Air from a six-bladed fan needs a duct round the blades. This shell is that duct and also holds the guards and a spray ring. 60 a year; low mass matters, as it overhangs a tilting mount.

Distances from its rear edge, angles about its axis:

| Neighbour | Distance | Angles |
|---|---|---|
| Rim rings, 644 across, welded on | 0 and 218 | all round |
| Stays, M6 | 9.5 and 29.5 | 0, 90, 180, 270° |
| Rear guard, M6 | 10.5 | 45, 135, 225, 315° |
| Front guard, M6 | 193 | as rear guard |
| Spray ring's posts, M6 | 174 | 90, 210, 330° |
| Water feed, G1/8 thread | 174 | 270° |

Blade corners sweep 295.3 mm radius. Guards, stays and posts reach 298.3 at most and are packed out with washers. Someone may lean on the front edge with 500 N. Wet, sooty air.

A spun or drawn drum needs tooling that 60 a year does not repay. This one is a strip, laser cut with all its holes, rolled to a hoop and seam welded. 5052 rolls and welds well and resists the wet.

The bore is 600 mm. That leaves 4.7 mm beyond the blade corners, room for a rolled shell that is never quite round, and 1.7 mm beyond the fittings inside for their washers. The length is 218 mm, from one rim ring to the other.

The sheet is 2.28 mm. The shell then weighs π x 602 x 218 x 2.28 mm³ x 2.68 g/cm³ = 2.5 kg. The rim rings keep its edges round, so the sheet itself need not be thicker.

Nineteen holes of 6.6 mm take the M6 screws, and one of 12 mm passes the G1/8 feed thread with 1.1 mm all round.

CAD program (FreeCAD, mm):

```python
"""Drum shell. z runs forward along its axis from the mount's tilt axis; the rear edge lies at z = 151."""

import math
import FreeCAD as App
import Part
from FreeCAD import Vector

T23 = 2.28
CLEAR = {3: 3.2, 5: 5.5, 6: 6.6, 8: 9, 10: 11, 12: 13.5}
A_REAR = 151
A_FRONT = 369
DRUM_BORE = 300
A_REAR_GUARD, A_FRONT_GUARD, GUARD_SCREW = 139.5, 366, 22
A_STAY = 170.5
STAY_SCREWS = (A_STAY - 10, A_STAY + 10)
A_MIST = 325
MIST_FEED = 270
MIST_POSTS = (90, 210, 330)


def make_tube(d, bore, low, high):
    outer = Part.makeCylinder(d / 2, high - low, Vector(0, 0, low))
    inner = Part.makeCylinder(bore / 2, high - low, Vector(0, 0, low))
    return outer.cut(inner)


REAR_SCREWS, FRONT_SCREWS = ([(45 + 90 * k, a) for k in range(4)] for a in (A_REAR_GUARD + GUARD_SCREW, A_FRONT_GUARD - GUARD_SCREW))
STAY_ENDS, POST_SCREWS = [(90 * k, a) for k in range(4) for a in STAY_SCREWS], [(angle, A_MIST) for angle in MIST_POSTS]
DRUM_HOLES = [(*place, CLEAR[6]) for place in REAR_SCREWS + FRONT_SCREWS + STAY_ENDS + POST_SCREWS] + [(MIST_FEED, A_MIST, 12)]


def radial(angle, radius, along):
    """A place on a cylinder about z, and the direction pointing outward there."""
    t = math.radians(angle)
    outward = Vector(math.cos(t), math.sin(t), 0)
    return outward * radius + Vector(0, 0, along), outward


def make_drum_shell():
    shell = make_tube(2 * (DRUM_BORE + T23), 2 * DRUM_BORE, A_REAR, A_FRONT)
    holes = []
    for angle, a, d in DRUM_HOLES:
        start, outward = radial(angle, DRUM_BORE - 5, a)
        holes.append(Part.makeCylinder(d / 2, 10, start, outward))
    return shell.cut(holes)


result = make_drum_shell()
Part.show(result)
```
